Through this pane users watch a blade at work in a chamber at -30 °C, from a room at up to 30 °C.
- It lies in the recess of a sliding plastic frame: 243 x 387 mm, 5 mm deep, corners 4 mm in radius. The opening below is 226 x 370 mm.
- It is bedded on soft tape 7 mm wide and 1 mm thick that runs round the opening. Its upper face should end level with the frame.
- The frame's plastic shrinks by about 80e-6 per kelvin and may cool by 40 K; it must not squeeze the pane.
- A clear 35 W heating film is stuck over the whole upper face to stop fogging.
- The view must be undistorted and stay clear after years of wiping with 70% ethanol.
- We need 150 a year.

I choose soda-lime glass, cut from flat sheet, ground on all edges and then toughened. It is flat enough for an undistorted view, ethanol does not attack it, and wiping hardly scratches its bare lower face. A clear plastic would scratch sooner.

The recess is 5 mm deep and the tape takes 1 mm, so 4 mm glass ends level with the frame.

The pane is 240 x 384 mm, 3 mm smaller than the recess each way. Cooling by 40 K shortens the recess by 387 x 80e-6 x 40 = 1.2 mm, so at least 1.7 mm of play is left even if the glass did not shrink at all. The edges still reach 7 mm over the frame's ledge all round; their bevel takes 0.5 mm of that, so the glass rests on 6.5 mm of the tape's 7 mm.

The corners are rounded to 4 mm, like the recess, and have no sharp points to chip in handling.

Plain cut glass is not safe here: its edges cut fingers and start cracks, and a broken pane can drop long splinters into the chamber, where hands reach. So all edges are ground, with 0.5 mm bevels, and the glass is toughened after cutting and grinding, because it cannot be cut or ground afterwards. If it breaks, it falls into small, mostly blunt pieces. Toughening can leave a faint waviness, but the two faces stay parallel, so the view through them is not distorted.

The bevels leave a flat upper face of 239 x 383 mm. I ask the film's designer to cut the heating film to that size, so that its rim does not hang over the bevel, where a cloth could lift it.

CAD program (CadQuery, mm):

```python
"""Pane."""

import cadquery as cq

PANE, PANE_CORNER = (240, 384, 4), 4
BEVEL = 0.5  # ground on all edges, before the glass is toughened

result = (
    cq.Workplane("XY")
    .box(*PANE, centered=(True, True, False))
    .edges("|Z")
    .fillet(PANE_CORNER)
    .faces("|Z")
    .edges()
    .chamfer(BEVEL)
)
```
